Design the base of a vice jaw; a machine has two, so 24 a year. Datum: x 0 at the clamping screw, y 0 where the jaws meet, z 0 at the top of the screw's nut.

The nut's top is 64 × 60 mm, centred at y 235, with M8 threads at x ±22, y 217 and 253. It may be drilled further. The 24 mm screw runs along y at z −18. Four guide blocks, 48 mm wide with 78 mm steel bodies, have their tops at z −3, centred at x ±132, y 75 and 215. Each has M6 threads 35 mm apart in x and 50 in y. A switch's nose, 12 mm across, reaches z −1.5 at x −81, y 260. The foot must cover it when the jaw has closed 6 mm and grips, uncover its middle from 12 mm on, where only an empty jaw gets, and all of it by 18 mm, where empty jaws meet.

A 312 × 20 mm upright is welded on top at y 120 to 140, with 15 mm gussets behind it at x ±98. It clamps with 15 kN, up to 172 mm beside the screw. Keep beyond y 18.

The foot passes 15 kN from nut to upright and keeps the jaw from twisting. It is S235 plate, which welds well, flame-cut to 320 × 254 mm from 30 mm plate. Underside and holes are machined after welding, so distortion is cut away and the foot ends 28 mm thick.

Clamping 172 mm off the screw pushes each block sideways with 15 × 172 / (2 × 140) = 9.2 kN. Seats 3 mm deep and 48.1 mm wide take this on their shoulders, at 9,200 / (78 × 3) = 39 MPa, and spare the M6 screws.

Between the seats a channel 200 mm wide is cut up to z 0. Without it the underside, at z −6, would touch the top of the screw and hit the switch. The outer edge, at y 272, is level with the nose's edge when the jaw grips, passes its middle at 12 mm and reaches its far edge, at y 254, at 18 mm.

Two 10 mm dowels at x ±22 carry the clamping force into the nut: 7.5 kN each, or 95 MPa in shear. Their holes are reamed through foot and nut together. All screw heads are sunk.

The model, in CadQuery:

```python
"""Jaw foot. The nut hangs from z = 0, the channel's floor; the blocks lie in a seat on each side of it."""

import cadquery as cq

VICE_RAIL_X = 132
RAIL_25 = dict(wide=48, along=50, across=35)
GUIDE_SEAT, SEAT_PLAY = 3, 0.1  # the jaw grips beside the screw: the guide blocks lie in seats, whose shoulders take its turning moment
JAW_W, JAW_FOOT_T, JAW_IN, JAW_OUT, JAW_BLOCKS = 320, 22, 18, 272, (75, 215)
JAW_CHANNEL, JAW_SINK = 200, 11  # the foot's underside is relieved between its seats, over the screw and the jaw switch
VICE_NUT_Y = 235
VICE_NUT_HOLES = [(x, y) for x in (-22, 22) for y in (-18, 18)]
VICE_NUT_DOWELS = [(-22, 0), (22, 0)]
CLEAR = {3: 3.4, 4: 4.5, 5: 5.5, 6: 6.6, 8: 9, 10: 11, 12: 13.5}
SINK = {5: 10, 6: 11, 8: 15, 10: 18, 12: 20}


def moved(spots, origin):
    return [(origin[0] + x, origin[1] + y) for x, y in spots]


def block_holes(size):
    return [(a * size["along"] / 2, b * size["across"] / 2) for a in (-1, 1) for b in (-1, 1)]


JAW_HOLES = [(s * VICE_RAIL_X + b, y + a) for s in (-1, 1) for y in JAW_BLOCKS for a, b in block_holes(RAIL_25)]

low = -2 * GUIDE_SEAT
length = JAW_OUT - JAW_IN
underside = cq.Workplane("XY", origin=(0, (JAW_IN + JAW_OUT) / 2, low))

channel = underside.rect(JAW_CHANNEL, length).extrude(-low)
seats = (
    underside.pushPoints([(-VICE_RAIL_X, 0), (VICE_RAIL_X, 0)])
    .rect(RAIL_25["wide"] + SEAT_PLAY, length)
    .extrude(GUIDE_SEAT)
)

result = (
    underside.rect(JAW_W, length)
    .extrude(JAW_FOOT_T - low)
    .edges("|Z")
    .fillet(2)
    .cut(channel)
    .cut(seats)
    .faces(">Z")
    .workplane(origin=(0, 0, 0))
    .pushPoints(JAW_HOLES)
    .cboreHole(CLEAR[6], SINK[6], JAW_SINK)
    .faces(">Z")
    .workplane(origin=(0, 0, 0))
    .pushPoints(moved(VICE_NUT_HOLES, (0, VICE_NUT_Y)))
    .cboreHole(CLEAR[8], SINK[8], 9)
    .faces(">Z")
    .workplane(origin=(0, 0, 0))
    .pushPoints(moved(VICE_NUT_DOWELS, (0, VICE_NUT_Y)))
    .hole(10)
)
```
